A tablet of 487 g forms the face of a travelling character. It stands in two upright holders with hooks at the bottom, and this part secures its upper edge at each holder. Measure from that edge and from the glass. The tablet is 7.5 mm thick; the holder's spine is 10 mm wide, its rear face lies 17.5 mm behind the glass, and it ends 1.5 mm below the edge. The 2 mm between tablet and spine hold a strip of soft foam, 10 mm wide, 120 mm long and 3 mm thick before it is squeezed, midway up the tablet. A pilot for a 2.9 mm tapping screw enters that rear face 10 mm down.

In front of the glass there is 3 mm of room, and anything further than 8.5 mm down would show. The holders are prints, so their height may be off by a millimetre either way. If the character is laid on its face, two of these and two hooks share 4.8 N. The yearly need is four.

The holder's height can vary, so the clip has to find its place on the tablet rather than on the holder. It slides down the spine until it rests on the tablet's edge and is then screwed tight through a slot that allows 1.5 mm each way.

It is a 10 mm wide PETG hook, as wide as the spine. A 2.4 mm lip reaches 6 mm down over the glass, inside both the 3 mm of room and the hidden 8.5 mm. Its tip is bevelled inside, so it rides over the edge as the clip comes down. A 4 mm bridge joins it to a 3 mm leg behind the spine, 17 mm long to carry the slot.

I print it on its side, so the lip bends along the layers. Its share of the tablet's weight is 1.2 N. The foam adds more: squeezed by a third, a soft one presses with about 10 kPa, which is 12 N over the strip's 1200 mm², half of it on this lip and half on the hook below. Together that is 7.2 N, at most 4 mm below the bridge, and 3 MPa in the lip, where PETG yields at some 45 MPa.

The part in build123d (millimetres):

```python
"""Display clip. It slides down the cradle's back onto the tablet's upper edge, z = 0, and is screwed tight there; its slot takes up the print's shrinkage."""

from build123d import *

SMALL_CLEAR = 3.2
TABLET_T = 7.5
HOLDER_T = 10
LIP_T, LIP_L, HOOK_T, SPINE_T, TABLET_PLAY = 2.4, 6, 4, 8, 1.5
CLIP_T, CLIP_LEG, CLIP_DOWN = 3, 17, 10  # the clip's leg, and its screw below the tablet's upper edge
CUSHION_GAP = 2
SPINE_BACK = TABLET_T + CUSHION_GAP + SPINE_T

back = SPINE_BACK + CLIP_T
with BuildPart() as clip:
    with BuildSketch(Plane.YZ) as side:
        Polygon((-LIP_T, -LIP_L), (-1, -LIP_L), (0, 2 - LIP_L), (0, 0), (SPINE_BACK, 0), (SPINE_BACK, -CLIP_LEG), (back, -CLIP_LEG), (back, HOOK_T), (-LIP_T, HOOK_T), align=None)
        fillet(side.vertices().group_by(Axis.Y)[-1], 1.5)
    extrude(amount=HOLDER_T / 2, both=True)
    with BuildSketch(Plane.XZ.offset(-back)):
        with Locations((0, -CLIP_DOWN)):
            SlotCenterToCenter(2 * TABLET_PLAY, SMALL_CLEAR, rotation=90)
    extrude(amount=CLIP_T, mode=Mode.SUBTRACT)

result = clip.part
```
